Across a folding conveyor bed run rods that carry the wheels and tie three scissor lattices together. One piece should serve for both jobs.

From the bed's centre line, the lattices stand at 0 and 219.4 mm to each side. The outermost link faces are at 221.5 mm. Links and wheel hubs all have 8.1 mm bores and are threaded on from one end. Flange nuts, M6, close both ends. Each must leave 0.5 mm free outside the links, however hard it is tightened, because the links have to turn and skew.

The middle lattice hangs partly on these rods and bends them with up to 24.6 Nm. Damp docks, no lubrication. 108,000 a year.

If the nuts clamped the links, the bed would bind. So each end is reduced to M6 and the nut tightens on the shoulder. The shoulders are 444 mm apart, 222 mm from the centre, which leaves the 0.5 mm asked for.

Between them the rod is a plain 8 mm, so links and hubs turn on a smooth shank and never on thread. 24.6 Nm on 50.3 mm³ makes 490 N/mm², too much for plain mild steel. 23MnB4, hardened and tempered like a class 10.9 stud, yields at about 940.

The bar is cut, its ends are reduced and the threads rolled, 8.5 mm long each, for 461 mm over all. Zinc flake goes on without an acid bath, so the hardened steel takes up no hydrogen.

The model, in FreeCAD:

```python
"""Axle."""

import FreeCAD as App
import Part
from FreeCAD import Vector

PLAY = 0.1  # between neighbours on an axle
END_PLAY = 0.5  # under each axle nut, so that the links can skew in a curve
HUB_L = 25.4
LONG_SPACER = 37.6
LINK_T = 2
PIVOT_D = 8
AXLE_END_D = 6
AXLE_END_PITCH = 1
AXLE_END_L = 8.5
LINK_ROOM = LINK_T + PLAY  # half the room that a lattice takes on an axle
SLEEVE_L = 4 * HUB_L + 3 * LONG_SPACER + 6 * PLAY
LATTICE_X = SLEEVE_L + 2 * PLAY + 2 * LINK_ROOM
AXLE_SHANK = 2 * (LATTICE_X + LINK_ROOM + END_PLAY)  # shoulder to shoulder
shank = AXLE_SHANK

rod_l = shank + 2 * AXLE_END_L
rod = Part.makeCylinder(AXLE_END_D / 2, rod_l, Vector(0, 0, -rod_l / 2))
rod = rod.makeChamfer(AXLE_END_PITCH / 2, [e for e in rod.Edges if isinstance(e.Curve, Part.Circle)])
rod = rod.fuse(Part.makeCylinder(PIVOT_D / 2, shank, Vector(0, 0, -shank / 2))).removeSplitter()

result = rod
Part.show(result)
```
